A bench robot's shoulder drive runs open on the right side of its casting, and students must be kept off the belt and pulleys, which turn at up to 6,133 rpm and stand 24 mm out from the casting's flat face. Measured from the shoulder axis, that face is a round head of 58 mm radius above a body about 110 mm wide, from 88 mm behind to 22 mm ahead, that ends 169 mm below; the motor's axis is 47 mm behind and 105 mm below, and M3 threads wait at 51 mm behind and 162.5 below, 8 behind and 154 below, and 15 ahead and 60 below. The cover may stand out 40 mm at most, takes knocks, and comes off for belt and oil service; 1,500 a year.

A smooth shell that follows the casting's edge leaves nothing to catch a sleeve. At 30 mm deep with a 2.5 mm wall it has 27.5 mm inside, 3.5 mm more than the pulleys' end screws need.

PC-ABS takes knocks, and 1,500 a year carries a mould. The flanks draw inward from the rim, so that the mould opens, and roll over into a flat top. In the hollow at the rear, 30 mm below the shoulder axis, the outline shifts 6 mm rearward on its way up, which leaves 2 mm to the belt. Between 9 and 16 mm from the rim the flank's inside still draws in by 0.23 mm there, nearly 2°; with a shift of 7 mm it would draw in by only 0.01 mm, and drag on the core. The foot is cut off straight at the casting's lower end, and its corner has R 1.5 inside and R 4 outside, which keeps the wall even.

Three wells of 6.6 mm let the M3 heads sit deep, on floors 2.5 mm thick next to the casting. The screws then clamp plastic against metal and don't bend the dome. The wells' walls are only 1.6 mm thick, to limit sink marks, with R 0.6 at their roots. The screws go in without thread lock, which would crack the plastic.

The part in CadQuery (millimetres):

```python
"""Right shoulder cover. It lies with its rim on z = 0 and its top toward +Z; X points ahead and Y up, and the shoulder axis passes through x = 0, y = 340."""

import math
import cadquery as cq

SHOULDER_HEIGHT = 340
CLEARANCE = {3: 3.4, 4: 4.5, 5: 5.5}
DRAFT = 1.5
SLOPE = math.tan(math.radians(DRAFT))
SHOULDER_BOTTOM = 171
SHOULDER_SIDE = [(0, SHOULDER_HEIGHT, 58), (-102, 310, -45), (-30, 234, 58), (-59, 130, 27), (-6, 130, 27), (143, 222, -121)]
SHOULDER_COVER_SCREWS = [(-51, 177.5), (-8, 186), (15, 280)]
SHOULDER_COVER_LEAN = [(-4, -4), (-6, 0), (0, 0), (0, 0), (-8, 0), (-8, 0)]  # the second clears the belt; -7 would take the core's draft
SHOULDER_COVER_DEPTH, COVER_ROUND, COVER_WALL, COVER_DRAFT = 30, 17, 2.5, 3
WELL, WELL_WALL, WELL_FLOOR = 6.6, 1.6, 2.5
COVER_CORNER, WELL_ROOT = 1.5, 0.6  # radii inside a shoulder cover: where its foot meets its dome (one wall more outside), and round its screw wells


def outline(circles, inset, height):
    """The wire of arcs and tangents that run anticlockwise round the circles."""
    normals = [math.atan2(b[1] - a[1], b[0] - a[0]) - math.acos((a[2] - b[2]) / math.dist(a[:2], b[:2])) for a, b in zip(circles, circles[1:] + circles[:1])]

    def on(circle, angle):
        return (circle[0] + (circle[2] - inset) * math.cos(angle), circle[1] + (circle[2] - inset) * math.sin(angle))

    path = cq.Workplane("XY", origin=(0, 0, height)).moveTo(*on(circles[0], normals[-1]))
    for k, circle in enumerate(circles):
        start, end = normals[k - 1], normals[k]
        sweep = (end - start) % math.tau - (math.tau if circle[2] < 0 else 0)
        path = path.threePointArc(on(circle, start + sweep / 2), on(circle, end))
        if k < len(circles) - 1:
            path = path.lineTo(*on(circles[k + 1], end))
    return path.close().val()


def boss(at, diameter, length):
    """A round boss that widens by half the draft on its way up."""
    return cq.Workplane(obj=cq.Solid.makeCone(diameter / 2, diameter / 2 + SLOPE / 2 * length, length, cq.Vector(*at)))


def dome(circles, depth, rounding, wall, lean):
    """A cover's skin on z = 0, or with a wall the room under it: drafted flanks that roll over into a flat top. lean: how far each circle moves on its way up."""
    wires = []
    for degrees in (0, 14, 30, 46, 62, 76, 88):
        turn = math.radians(degrees)
        height = (depth - wall) * (math.sin(turn) / math.sin(math.radians(88))) ** 0.8
        inset = wall + (rounding - wall) * (1 - math.cos(turn) ** 0.8) + height * math.tan(math.radians(COVER_DRAFT))
        share = (height / (depth - wall)) ** 2
        moved = [(x + dx * share, y + dy * share, r) for (x, y, r), (dx, dy) in zip(circles, lean)]
        wires.append(outline(moved, inset, height))
    return cq.Workplane(obj=cq.Solid.makeLoft(wires))


def footed(form, bottom, corner):
    """The form above a flat, drafted foot, rounded where the foot meets its flanks and its top."""
    above = cq.Workplane(cq.Plane((0, bottom, 0), (1, 0, 0), (0, 1, -SLOPE))).rect(500, 500).extrude(500)
    return form.intersect(above).faces("<Y").edges("not <Z").fillet(corner)


skin = footed(
    dome(SHOULDER_SIDE, SHOULDER_COVER_DEPTH, COVER_ROUND, 0, SHOULDER_COVER_LEAN),
    SHOULDER_BOTTOM,
    COVER_CORNER + COVER_WALL,
)
room = footed(
    dome(SHOULDER_SIDE, SHOULDER_COVER_DEPTH, COVER_ROUND, COVER_WALL, SHOULDER_COVER_LEAN),
    SHOULDER_BOTTOM + COVER_WALL,
    COVER_CORNER,
)

# screw wells
for x, y in SHOULDER_COVER_SCREWS:
    skin = skin.cut(boss((x, y, WELL_FLOOR), WELL, SHOULDER_COVER_DEPTH))
    skin = skin.cut(cq.Workplane("XY").center(x, y).circle(CLEARANCE[3] / 2).extrude(WELL_FLOOR))
    room = room.cut(boss((x, y, 0), WELL + 2 * WELL_WALL, SHOULDER_COVER_DEPTH))

# roots of the wells, without their seams and their rims on z = 0
room = room.faces("%CONE").edges("not %LINE").filter(lambda edge: edge.Center().z > 1).fillet(WELL_ROOT)

result = skin.cut(room)
```
